Thirty-two of these carry bar magnets down into plastic tips to collect magnetic beads, which makes 6,400 a year. The datum is the underside of the holding bar.

The bar is 6 mm thick, with a 3.53 mm reamed hole for each rod; nothing may stand out above it. The magnet is 2.5 mm thick and 30 mm long, and its lower end must be 55.5 mm below the datum. The tip's bore is 4.1 mm wide and narrows close to its floor, where only the magnet may go. The rod must not weaken the magnet's field.

If a tip is missing or blocked, the drive can push with 150 N on a single rod. Vapours of salt and alcohol are always present.

An ordinary steel tube would draw the field into itself, so the rod is austenitic 316 stainless, which also withstands the vapours.

I start from ground 3.5 mm bar, so the outside needs no turning. It leaves 0.3 mm on each side in the tip. The length is 60 mm: 6 mm bonded into the bar, flush with its top, and 54 mm below. The upper end has a 0.3 mm chamfer to enter the hole.

The lower end is drilled 2.55 mm wide and 28.5 mm deep. The bonded magnet stands out by 1.5 mm, so its own narrow end goes into the tip's taper.

The wall round the magnet is 0.47 mm. Taking 150 N there gives 33 MPa, and a rod of this section along its whole length would buckle only at about 860 N.

CAD program (build123d, mm):

```python
"""Rod. Above z = 0 it is bonded into the bar, flush with the bar's top; the magnet is bonded into its lower end."""

import math
from build123d import *

STANDING = (Align.CENTER, Align.CENTER, Align.MIN)
BAR = (8, 71, 6)
ROD_D, ROD_LENGTH, ROD_CHAMFER, ROD_MAGNET, MAGNET_PROUD = 3.5, 54, 0.3, (2.5, 30), 1.5  # the upper pole stays 7 above a millilitre, so all beads gather at the tip
ROD_BORE = ROD_MAGNET[0] + 0.05
ROD_BORE_DEPTH = ROD_MAGNET[1] - MAGNET_PROUD


def barrel(d, z0, z1, mode=Mode.ADD):
    with Locations((0, 0, min(z0, z1))):
        Cylinder(d / 2, abs(z1 - z0), align=STANDING, mode=mode)


def holes(at, places, d, z0, z1, point=False):
    """Holes along the places' z axes; with point, they end in a drill's point at z1."""
    with Locations(*[at.inverse() * place for place in places]):
        barrel(d, z0, z1, Mode.SUBTRACT)
        if point:
            with Locations(Pos(0, 0, z1) * Rot(180 * (z1 < z0), 0, 0)):
                Cone(d / 2, 0, d / 2 / math.tan(math.radians(59)), align=STANDING, mode=Mode.SUBTRACT)


with BuildPart() as part:
    barrel(ROD_D, -ROD_LENGTH, BAR[2])
    chamfer(part.edges().sort_by(Axis.Z)[-1], ROD_CHAMFER)
    holes(Location(), [Pos(0, 0, -ROD_LENGTH)], ROD_BORE, 0, ROD_BORE_DEPTH, point=True)

result = part.part
```
